Design the fixed foot of a floor-mounted robot arm; 300 a year. Datum: turning axis, floor z = 0, y rearward.

Floor: eight M20 threads on a 560 circle, pairs 20° apart centred on the diagonals, with four 12 mm pins on the same circle at the diagonals. Foot at most 720 across.

Top: a reducer sits at z = 205. Its flange is 412 across, its pilot 340, reaching 50 down, with sixteen M12 on 366 and an 8 mm dowel at y = 183. Its centre must be reachable from below.

Rear: a connector plate 258 × 182 at y = 380, centred at z = 100, six M6 at x = 0, ±119 and ±80 in height. Thirteen leads loop loosely inside. An earth lug at x = 70 and a clamp for the leads at x = -72, both at y = 240, each need an M6 thread from below.

A 36 mm stop pin at y = 252, put in from below, takes 70 kN sideways at z = 257. Its flange, 62 across, is held by three M6 on a 49 circle. Moving parts pass above z = 243.

Loads: 17 kN m overturning, 7.8 kN m turning, 8.5 kN weight. Coolant mist; condensate must drain.

The base is a stiff hollow drum with a wide foot, open below for the leads and for tools. Ductile iron, sand cast round a core, gives that in one piece and takes the stop's blow without cracking.

Overturning pulls the worst floor bolt with 4 × 17 / (8 × 0.56) = 15 kN, small for an M20, so a 20 mm foot will do. It is 640 across, which leaves 40 mm outside the bolt circle.

The drum is 468 across with walls of about 14. Three hollow buttresses carry the load out to the foot; a box for the connectors takes the fourth side. The deck is 28 thick, but the hollow of the box leaves 25 of it, and those of the buttresses 18. So eight of the M12 threads are 2.3 diameters deep, two are 2.1 and six only 1.5. That still holds: at a shear strength of 0.3 kN/mm², 18 mm of thread strips at 0.7 × π × 12 × 18 × 0.3 = about 140 kN, and even a 12.9 screw breaks at 103.

The stop pin stands in a boss that reaches from z = 150 to 203, to take its tilting. Seats have 3 mm of stock and the walls draft, except the face for the connector plate, which is drawn flush at y = 380 with neither. Before the pattern is made, that face must get its draft and at least 3 mm of stock, to be milled flat for a gasket. The underside of the boss, where the stop pin's flange bears, is drawn at z = 150 without stock too; it must get 3 mm, to be faced from below, square to the bore. A groove 0.8 deep in the sole, under the connector plate, lets water out.

The model, in CadQuery:

```python
"""Base."""

import math
import cadquery as cq

CLEARANCE = {20: 22}
STOCK = 3  # machining allowance on castings
LEAD_IN = 0.8  # chamfer at the mouth of a milled seat
TIGHT = 0.01  # the step of a close fit
DRAFT = 1.5
SLOPE = math.tan(math.radians(DRAFT))


def facing(normal, x=0, y=0, z=0):
    """The workplane through a point, with its normal out of the metal."""
    return cq.Workplane(cq.Plane((x, y, z), (1, 0, 0), normal))


def polar(radius, angle):
    return radius * math.cos(math.radians(angle)), radius * math.sin(math.radians(angle))


def circle_of(count, diameter):
    """A bolt circle; it starts half a step from the x axis."""
    return [polar(diameter / 2, 180 / count + 360 * k / count) for k in range(count)]


def groups_of(groups, count, diameter, step, first=0):
    return [polar(diameter / 2, first + 360 * g / groups + step * (k - (count - 1) / 2)) for g in range(groups) for k in range(count)]


UP, DOWN, BACK = (0, 0, 1), (0, 0, -1), (0, 1, 0)
CENTRE = [(0, 0)]
PILOT_D, CASE_BOLTS = 340, circle_of(16, 366)  # of the reducer
FOOT_D, FOOT_HIGH, FOOT_RIM = 640, 20, 24
DRUM_D, DRUM_HIGH, DECK_D, BASE_HIGH, BASE_DECK, BASE_WALL = 468, 162, 416, 205, 28, 14
BUTTRESS = [(12, 304, 134), (128, 281, 129), (148, 273, 128), (162, 260, 127), (201, 202, 124)]  # height, reach, width
BOX_WIDTH, BOX_REACH, BOX_HIGH, BOX_ROOF = 270, 380, 200, 20
BOX_WINDOW = (210, 130, 100)  # width, height, its middle above the floor
BOX_RELIEF = (240, 84, 128, 5)  # middle, width, lowest point, depth
WEEP = (16, 30, 0.8)  # a groove across the sole, under the connector plate, drains the base: width, length, depth
PLATE_BOLTS = [(x, y) for x in (-119, 0, 119) for y in (-80, 80)]
RING_PIN, RING_DOWEL = [(0, 183)], (8, 50, 12)  # through the reducer's flange: diameter, length, depth in the deck
STOP_BACK, STOP_BOSS, STOP_PIN_D, STOP_BOLTS = 252, (70, 150, 203), 36, circle_of(3, 49)  # behind the turning axis; diameter, bottom and top


def outline(points):
    """A sketch through corners (x, y) or (x, y, radius)."""
    corners = [point[:2] for point in points]
    sketch = cq.Sketch().polygon([*corners, corners[0]])
    for x, y, radius in (point for point in points if len(point) > 2):
        sketch = sketch.vertices(cq.selectors.NearestToPointSelector((x, y, 0))).fillet(radius).reset()
    return sketch


def revolved(points, y=0, z=0):
    """A solid of revolution about a vertical axis, through corners (radius, height) or (radius, height, corner radius)."""
    return cq.Workplane("XZ", origin=(0, y, z)).placeSketch(outline(points)).revolve(360, (0, 0), (0, 1))


def rounded(width, length, corner):
    return cq.Sketch().rect(width, length).vertices().fillet(corner).reset()


def block(y, width, length, low, high, corner):
    """An upright pad with round corners, drafted from its bottom."""
    taper = 2 * SLOPE * (high - low)
    return cq.Workplane("XY").placeSketch(
        rounded(width, length, corner).moved(cq.Location((0, y, low))),
        rounded(width - taper, length - taper, corner).moved(cq.Location((0, y, high))),
    ).loft(ruled=True)


def buttress(wall=0):
    """One of the base's buttresses, toward +x; with a wall, its hollow."""
    rows = [(z - wall, reach - wall, width - 2 * wall) for z, reach, width in BUTTRESS]
    if wall:
        rows[0] = (-20, *rows[0][1:])
    sections = [rounded(reach - 120, width, 10).moved(cq.Location(((reach + 120) / 2, 0, z))) for z, reach, width in rows]
    return cq.Workplane("XY").placeSketch(*sections).loft(ruled=True)


def with_buttresses(body, wall=0):
    rib = buttress(wall)
    for angle in (0, 180, 270):
        body = body.union(rib.rotate((0, 0, 0), (0, 0, 1), angle))
    return body


def stop_boss():
    d, low, high = STOP_BOSS
    return revolved([(0, low), (d / 2 - 1, low), (d / 2 + 1, BOX_HIGH - 10), (d / 2 - 1, high), (0, high)], STOP_BACK)


def base_outside():
    foot, drum, low = FOOT_D / 2, DRUM_D / 2, BUTTRESS[0][0]
    base = revolved([(0, low), (drum + 1, low), (drum - 3, DRUM_HIGH, 20), (DECK_D / 2 - 1, BASE_HIGH + STOCK), (0, BASE_HIGH + STOCK)])
    base = with_buttresses(base)
    # the upright corners between the drum and the buttresses
    base = base.edges().filter(
        lambda edge: edge.BoundingBox().zlen > DRUM_HIGH / 2 and math.hypot(edge.Center().x, edge.Center().y) < drum + 5
    ).fillet(10)
    base = base.union(revolved([(0, -STOCK), (foot, -STOCK), (foot - 1, FOOT_RIM, 6), (foot - 14, FOOT_RIM), (foot - 19, FOOT_HIGH), (drum + 12, FOOT_HIGH, 10), (drum - 2, FOOT_HIGH + 12), (0, FOOT_HIGH + 12)]))
    base = base.union(block(BOX_REACH - 100, BOX_WIDTH + 8, 240, -STOCK, BOX_HIGH, 8))
    base = base.cut(cq.Workplane("XY").box(400, 50, 500, centered=(True, False, True)).translate((0, BOX_REACH, 0)))
    base = base.union(stop_boss())
    middle, width, low, depth = BOX_RELIEF
    relief = outline([(middle - width / 2, BOX_HIGH + 1), (middle - width / 4, low, width / 5), (middle + width / 4, low, width / 5), (middle + width / 2, BOX_HIGH + 1)])
    for side in (1, -1):
        base = base.cut(cq.Workplane("YZ", origin=(side * (BOX_WIDTH / 2 - depth), 0, 0)).placeSketch(relief).extrude(side * 12))
    return base


def base_room():
    inner, under = DRUM_D / 2 - BASE_WALL, BASE_HIGH - BASE_DECK
    room = revolved([(0, -40), (inner + 2, -40), (inner - 3, DRUM_HIGH - 8, 12), (inner - 18, under, 6), (0, under)])
    # the sand that stands in the reducer's seat, less the stock
    room = room.union(facing(UP, z=under - STOCK - 5).circle(PILOT_D / 2 - STOCK).extrude(BASE_DECK + STOCK + 5 + 40))
    room = with_buttresses(room, BASE_WALL)
    room = room.union(block(BOX_REACH - 120, BOX_WIDTH - 2 * BASE_WALL, 200, -20, BOX_HIGH - BOX_ROOF, 12))
    room = room.union(facing(BACK, y=BOX_REACH - 30, z=BOX_WINDOW[2]).placeSketch(rounded(*BOX_WINDOW[:2], 14)).extrude(70))
    room = room.cut(stop_boss())
    low, high = STOP_BOSS[1] - 6, STOP_BOSS[2] + 25
    return room.union(facing(UP, y=STOP_BACK, z=low).circle(STOP_PIN_D / 2 - STOCK).extrude(high - low))


def drill(body, plane, points, d, depth):
    """Cuts round holes down from a plane; threads are plain, at their major diameter."""
    return body.cut(plane.workplane(offset=0.5).pushPoints(points).circle(d / 2).extrude(-depth - 0.5))


def tap_m6(body, plane, points, depth):
    """Blind M6 threads; the tap drill runs on by two pitches."""
    return drill(drill(body, plane, points, 6, depth), plane, points, 5, depth + 2)


base = base_outside().cut(base_room())
base = base.cut(cq.Workplane("XY").box(800, 900, 50, centered=(True, True, False)).translate((0, 0, -50)))
base = base.cut(cq.Workplane("XY").box(*WEEP, centered=(True, False, False)).translate((0, BOX_REACH - WEEP[1], 0)))

# seats of the reducer and of the stop's pin
pilot, floor = PILOT_D / 2, -BASE_DECK - STOCK
base = base.cut(revolved([(0, STOCK + 1), (DECK_D / 2 + 2, STOCK + 1), (DECK_D / 2 + 2, 0), (pilot + LEAD_IN, 0), (pilot, -LEAD_IN), (pilot, floor), (0, floor)], z=BASE_HIGH))
pin, floor = STOP_PIN_D / 2, STOP_BOSS[1] - STOP_BOSS[2] - 1
base = base.cut(revolved([(0, STOCK + 1), (pin + LEAD_IN, STOCK + 1), (pin + LEAD_IN, 0), (pin, -LEAD_IN), (pin, floor), (0, floor)], STOP_BACK, STOP_BOSS[2]))

# floor bolts and pins
base = drill(base, facing(UP, z=FOOT_HIGH), groups_of(4, 2, 560, 20, 45), CLEARANCE[20], FOOT_HIGH)
base = drill(base, facing(UP, z=FOOT_HIGH), circle_of(4, 560), 12, FOOT_HIGH)
# the reducer's bolts and dowel
base = drill(base, facing(UP, z=BASE_HIGH), CASE_BOLTS, 12, BASE_DECK)
base = drill(base, facing(UP, z=BASE_HIGH), RING_PIN, RING_DOWEL[0] - 2 * TIGHT, RING_DOWEL[2] + 2)
# connector plate, earth, cable clamp and stop
base = tap_m6(base, facing(BACK, y=BOX_REACH, z=BOX_WINDOW[2]), PLATE_BOLTS, 13)
base = tap_m6(base, facing(DOWN, 70, 240, BOX_HIGH - BOX_ROOF), CENTRE, 14)
base = tap_m6(base, facing(DOWN, -72, 240, BOX_HIGH - BOX_ROOF), CENTRE, 14)
base = tap_m6(base, facing(DOWN, 0, STOP_BACK, STOP_BOSS[1]), STOP_BOLTS, 15)

result = base
```
